An operator must see from a valve's knob whether the valve is fully shut, so a fixed green marker under the knob has to fill the knob's window when shut and be gone well before the valve is fully open, half a turn later. About the spindle's axis, the window reaches from 7.5 to 13.5 mm radius and spans 73°, and the marker rests on the bonnet's flat top, a ring of 12 mm inside and 19.4 mm outside diameter. A 9.4 mm spindle neck turns and slides through it, and the knob leaves a space 32.5 mm across and 1.9 mm high when shut; 2,400 a year are needed for indoor use, and no load acts on them.

The marker is a flag on a small hub, laser cut from 1 mm green acrylic. The colour goes right through, and the outline needs no tool.

The flag spans 80°, which covers the 73° window with about 3° to spare at each end for errors in gluing. It leaves the window after 40 + 36.6 = 77° of turning. A wider flag would forgive more but show green for longer.

The hub's radius is 7.25 mm, just inside the window's inner edge, so from straight above it does not show as green when the valve is open. It still overlaps the bonnet's top by 1.25 mm all round for the glue, and the flag's root adds more.

The flag reaches 15.75 mm radius, past the window's outer edge, so a slanting view still meets green. That leaves 0.5 mm to the knob's wall. The 9.8 mm hole clears the spindle by 0.2 mm all round, and 0.9 mm remains above the disc when the valve is shut.

CAD program (build123d, mm):

```python
"""Status disc. Its flag fills the window while the valve is shut, and has left it before the knob is half way to open."""

from build123d import *

SPINDLE_NECK = 9.4
STATUS_D, STATUS_T, STATUS_HUB, STATUS_ARC = 31.5, 1, 14.5, 80


def disc(d, z0, z1, mode=Mode.ADD):
    with Locations((0, 0, (z0 + z1) / 2)):
        Cylinder(d / 2, abs(z1 - z0), mode=mode)


def bore(d, z0, z1):
    disc(d, z0, z1, Mode.SUBTRACT)


with BuildPart() as status:
    Cylinder(STATUS_D / 2, STATUS_T, STATUS_ARC, rotation=(0, 0, 90 - STATUS_ARC / 2), align=None)
    disc(STATUS_HUB, 0, STATUS_T)
    bore(SPINDLE_NECK + 0.4, 0, STATUS_T)

result = status.part
```
